At the end away from the motor, a fan's hollow shaft needs a solid end to run in its bearing. Use the wheel's centre as datum.

The hollow part stops at 840 mm, with a 188.0 mm socket reaching back to 600 mm and a 12 mm weld bevel at the mouth. The bearing is a split sleeve, 140 mm bore for an h6 journal and 125 mm wide, centred at 1,225 mm. Its inner housing seal runs on 160 mm; the housing is closed at its outer end.

The other bearing, 2,450 mm away, locates the shaft. With gas at 80 °C the shaft may be 60 degrees warmer than the foundation, and this end must follow that growth freely. It carries about 5.4 kN at 1,480 rpm and no drive torque. A worn wheel is drawn off over this end; its bore is 400 mm. Forty are needed each year.

Growth is 2,450 mm × 11.5 × 10⁻⁶ × 60 = 1.7 mm, so this journal must have no thrust faces. It is a plain 140 mm cylinder from 1,120 to 1,330 mm, which leaves 42 mm beyond the bearing on each side. Nothing on the stub is larger than 188.1 mm, so the wheel passes easily.

It is turned from S355 bar, 730 mm long, with a centre hole in each end. The plug is ground to 188.1 mm for a 0.1 mm shrink fit in the socket and then welded. Its diameter continues past the weld to 1,015 mm, which keeps the shoulder away from the weld's root. From there 160 mm runs to 1,120 mm for the seal.

The first shoulder has a 5 mm root radius and the journal's a 2 mm one. Journal and seal seat are ground after welding, so that they run true with the finished shaft.

The part in FreeCAD (millimetres):

```python
"""Free stub."""

import math
import FreeCAD as App
import Part
from FreeCAD import Vector

BARREL_END = 840
STEP_D, STEP_END = 188, 1015
SEAL_D, SEAL_END = 160, 1120
PLUG_L = 240
PLUG_SHRINK = 0.1
PLUG_D, PLUG_START = STEP_D + PLUG_SHRINK, BARREL_END - PLUG_L
JOURNAL_D, FREE_END = 140, 1330  # h6, for split sleeve bearings 140 x 125 (DIN 31690 size 14)
EDGE, SHOULDER_R = 1, 5
FIT_R = 2
CENTRE_DEPTH = 16
CENTRE_R = CENTRE_DEPTH * math.tan(math.radians(30))


def corner_arc(x, z, r):
    """Concave quarter arc from the shoulder at z up to the seat at x."""
    m = r * (1 - math.sqrt(0.5))
    return Part.Arc(Vector(x + r, 0, z), Vector(x + m, 0, z + m), Vector(x, 0, z + r)).toShape()


# plug
plug = Part.makePolygon([
    Vector(0, 0, PLUG_START + CENTRE_DEPTH),
    Vector(CENTRE_R, 0, PLUG_START),
    Vector(PLUG_D / 2 - EDGE, 0, PLUG_START),
    Vector(PLUG_D / 2, 0, PLUG_START + EDGE),
    Vector(PLUG_D / 2, 0, STEP_END - EDGE),
    Vector(PLUG_D / 2 - EDGE, 0, STEP_END),
    Vector(SEAL_D / 2 + SHOULDER_R, 0, STEP_END),
])

# seal seat
shoulder = corner_arc(SEAL_D / 2, STEP_END, SHOULDER_R)
seal = Part.makePolygon([
    Vector(SEAL_D / 2, 0, STEP_END + SHOULDER_R),
    Vector(SEAL_D / 2, 0, SEAL_END - EDGE),
    Vector(SEAL_D / 2 - EDGE, 0, SEAL_END),
    Vector(JOURNAL_D / 2 + FIT_R, 0, SEAL_END),
])

# journal
fit = corner_arc(JOURNAL_D / 2, SEAL_END, FIT_R)
journal = Part.makePolygon([
    Vector(JOURNAL_D / 2, 0, SEAL_END + FIT_R),
    Vector(JOURNAL_D / 2, 0, FREE_END - EDGE),
    Vector(JOURNAL_D / 2 - EDGE, 0, FREE_END),
    Vector(CENTRE_R, 0, FREE_END),
    Vector(0, 0, FREE_END - CENTRE_DEPTH),
    Vector(0, 0, PLUG_START + CENTRE_DEPTH),
])

profile = Part.Wire(plug.Edges + [shoulder] + seal.Edges + [fit] + journal.Edges)
result = Part.Face(profile).revolve(Vector(0, 0, 0), Vector(0, 0, 1), 360)
Part.show(result)
```
